At the end of each drone arm sits a motor pod. This is its lower shell, which joins motor, arm and nozzle and cools the speed controller inside.

Datum: the rotor's upright axis where it crosses the tube's axis; x points outward.
- Arm tube: 30 mm, ending at x = -36, drilled at x = -71 for an M3 screw from below, which keeps the rotor upright.
- An upper clamp half takes four M3 screws at x = -77 and -67, y ±21.5.
- Motor carrier: 69 mm across, seated at z = 9, with four M3 threads on a radius of 27 mm at 45° to x, open downward.
- Nozzle fitting: M8 on the rotor's axis, through the floor; a 2.9 mm screw at x = -21.
- Lamp hood: 42 mm wide, glued on at x = 28.
- Arm's harness: an 11 mm bundle of leads and hose, coming in from the tube's end; a thin lead goes out to the lamp.
- Loads: 120 N upward and 3.5 N m about the rotor's axis.
- Rain and spray liquid; water must run out.
- 4,000 a year.

Heat, strength and many seats in one shell point to die-cast aluminium; a nylon cup would keep the controller's heat in. Parting at the saddle's face needs only one slide, for the lamp's seat. The saddle's end at x = -82 leans in by 1° over its 17 mm, or 0.3 mm at the bottom; upright, it would drag along the die.

The shell is a cup 70 mm across with 2.5 mm walls. The controller is bedded on its floor, 16.5 mm below the tube's axis, and 18 short fins outside give its heat to the rotor's wind.

A half-round saddle runs back to x = -82 and grips 46 mm of tube. At its edge the bending is 120 N × 82 mm = 9.8 N m. Its face lies 0.4 mm below the tube's axis, so the clamp screws squeeze the tube before the faces can meet.

Four bosses take the motor screws from below, with 4 mm of metal under each head. The saddle's threads are tapped after casting. Two 3 mm holes drain the cup, and paint covers the outside.

CAD program (CadQuery, mm):

```python
"""Pod base."""

from math import cos, radians, sin, sqrt, tan
import cadquery as cq

TUBE_D = 30
TUBE_END = -36
POD_KEY_X = -71
POD_KEY_SEAT = -19
DRAFT = 1
POD_R, POD_TOP, POD_KNEE, POD_FLOOR, POD_FLOOR_R, POD_WALL, POD_FLAT = 35, 9, -9, -19, 29, 2.5, 28
POD_FINS = range(58, 140, 10)
POD_SCREW_R = 27
SADDLE_FROM, SADDLE_R, SADDLE_GAP, SADDLE_RIBS = -82, 17.6, 0.4, range(-59, -38, 5)
CLAMP_SCREWS, CLAMP_EAR = [(x, y) for x in (-77, -67) for y in (-21.5, 21.5)], 4.9
NOTCH_W = 25
HOOD_OUTLINE = [(28, -17), (45, -15.5), (47, 1), (36, 8.6), (28, 8.8)]  # seen from the side
HOOD_W = 42
POD_DRAINS = [(21, 0), (-23, -8)]
STAY_SCREW_X = -21
SIDES = (1, -1)


def post(d, start, end, draft=0):
    """A round boss from one point to another, d across at its start and narrowing by its draft."""
    start = cq.Vector(*start)
    way = cq.Vector(*end) - start
    if draft:
        solid = cq.Solid.makeCone(d / 2, d / 2 - way.Length * tan(radians(draft)), way.Length, start, way)
    else:
        solid = cq.Solid.makeCylinder(d / 2, way.Length, start, way)
    return cq.Workplane(obj=solid)


def span(x0, x1, y0, y1):
    return [(x0, y0), (x1, y0), (x1, y1), (x0, y1)]


POD_SCREWS = [(POD_SCREW_R * cos(radians(a)), POD_SCREW_R * sin(radians(a))) for a in (45, 135, 225, 315)]


def pod_hull(inset):
    waist = [] if inset else [(POD_R + 0.2, -SADDLE_GAP)]
    profile = [
        (0, POD_FLOOR + inset),
        (POD_FLOOR_R - 0.6 * inset, POD_FLOOR + inset),
        (POD_R - 0.5 - inset, POD_KNEE + 0.3 * inset),
        *waist,
        (POD_R - inset, POD_TOP + inset),
        (0, POD_TOP + inset),
    ]
    flat = cq.Plane((POD_FLAT - inset, 0, POD_TOP), (0, 1, 0), (1, 0, -0.02 * bool(inset)))
    return (
        cq.Workplane("XZ")
        .polyline(profile)
        .close()
        .revolve(360, (0, 0, 0), (0, 1, 0))
        .cut(cq.Workplane(flat).rect(200, 200).extrude(50))
    )


def half_clamp(to):
    """The upper half of the ribbed clamp round the arm's tube."""
    half = post(2 * SADDLE_R, (SADDLE_FROM, 0, 0), (to, 0, 0))
    for x in SADDLE_RIBS:
        rib = (
            cq.Workplane("XY")
            .polyline([(x - 0.6, SADDLE_R - 1), (x + 2.6, SADDLE_R - 1), (x + 1.8, SADDLE_R + 1.3), (x + 0.2, SADDLE_R + 1.3)])
            .close()
            .revolve(360, (0, 0, 0), (1, 0, 0))
        )
        half = half.union(rib)
    ears = (
        cq.Workplane("XY", origin=(SADDLE_FROM + 10, 0, SADDLE_GAP))
        .placeSketch(cq.Sketch().rect(20, 52).vertices().fillet(4))
        .extrude(CLAMP_EAR - SADDLE_GAP, taper=DRAFT)
    )
    # the end leans in, to leave the die
    die = (
        cq.Workplane("XY", origin=(SADDLE_FROM / 2, 0, SADDLE_GAP))
        .rect(-SADDLE_FROM, 2 * TUBE_D)
        .extrude(TUBE_D, taper=DRAFT)
    )
    return half.union(ears).cut(post(TUBE_D, (SADDLE_FROM, 0, 0), (TUBE_END, 0, 0))).intersect(die)


# screw bosses, wider towards the floor; the front pair reach the flat
boss_h = POD_TOP - POD_FLOOR
spread = boss_h * tan(radians(DRAFT))
back = (
    cq.Workplane("XY", origin=(POD_SCREW_R + 5, 0, POD_TOP))
    .slot2D(21, 11)
    .workplane(offset=-boss_h)
    .slot2D(21 + 2 * spread, 11 + 2 * spread)
    .loft()
    .rotate((0, 0, 0), (0, 0, 1), 135)
)
front = cq.Workplane("XY", origin=(*POD_SCREWS[0], POD_TOP))
for r, step in ((5.5, -boss_h), (5.5 + spread, 0)):
    c = r / sqrt(2)
    front = (
        front.moveTo(-c, c)
        .threePointArc((-r * cos(radians(22.5)), -r * sin(radians(22.5))), (0, -r))
        .lineTo(10, -r)
        .lineTo(10, c + 8)
        .lineTo(8 - c, c + 8)
        .close()
        .workplane(offset=step)
    )
front = front.loft()
bosses = front.union(back).mirror("XZ", union=True).intersect(pod_hull(POD_WALL / 2))

base = pod_hull(0).union(half_clamp(-24).mirror("XY"))
base = base.union(post(7, (POD_KEY_X, 0, POD_KEY_SEAT), (POD_KEY_X, 0, 1.5 - SADDLE_R), -10))

# the whole rim of the lamp hood lies on this
rim_h = -HOOD_OUTLINE[0][1] - 0.7
lean = rim_h * tan(radians(1.5))
rim = (
    cq.Workplane("XY", origin=(POD_FLAT + (1.5 - POD_WALL) / 2, 0, -1))
    .rect(POD_WALL + 2.5, HOOD_W + 1)
    .workplane(offset=-rim_h)
    .rect(POD_WALL + 2.5 - 2 * lean, HOOD_W + 1 - 2 * lean)
    .loft()
    .cut(cq.Workplane("YZ", origin=(POD_FLAT, 0, 0)).rect(100, 100).extrude(10))
)
base = base.union(rim)

fin = (
    cq.Workplane("XY", origin=(0, 0, POD_FLOOR + 1))
    .polyline(span(28, 32.5, -1, 1))
    .close()
    .workplane(offset=POD_KNEE - POD_FLOOR - 1)
    .polyline(span(28, 34.2, -1.3, 1.3))
    .close()
    .loft()
)
for angle in [way * a for way in SIDES for a in POD_FINS]:
    base = base.union(fin.rotate((0, 0, 0), (0, 0, 1), angle))

base = base.cut(pod_hull(POD_WALL)).union(bosses)

for x, y in POD_SCREWS:
    base = base.cut(post(6.4, (x, y, POD_TOP - 4), (x, y, POD_FLOOR), -DRAFT))
    base = base.cut(post(3.4, (x, y, POD_TOP), (x, y, POD_TOP - 4)))

# ways for the arm's harness and the lamp's lead
for x, half, low in ((TUBE_END, NOTCH_W / 2, -12), (POD_FLAT - 6, 3, -5)):
    right = [(0.6 * half, low), (half - 0.4, low + 6), (half, POD_TOP)]
    left = [(-y, z) for y, z in reversed(right)]
    base = base.cut(cq.Workplane("YZ", origin=(x, 0, 0)).polyline(right + left).close().extrude(9))

base = base.cut(post(TUBE_D, (TUBE_END, 0, 0), (TUBE_END + 1, 0, 0), 78))
base = base.cut(post(8.2, (0, 0, POD_FLOOR), (0, 0, 0)))
base = base.cut(post(3.2, (STAY_SCREW_X, 0, POD_FLOOR), (STAY_SCREW_X, 0, 0)))
for at in POD_DRAINS:
    base = base.cut(post(3, (*at, POD_FLOOR), (*at, POD_FLOOR + POD_WALL)))

# tapped holes
for at in CLAMP_SCREWS:
    base = base.cut(post(3, (*at, -SADDLE_GAP), (*at, -CLAMP_EAR)))
base = base.cut(post(3, (POD_KEY_X, 0, POD_KEY_SEAT), (POD_KEY_X, 0, 0.1 - TUBE_D / 2)))

result = base
```
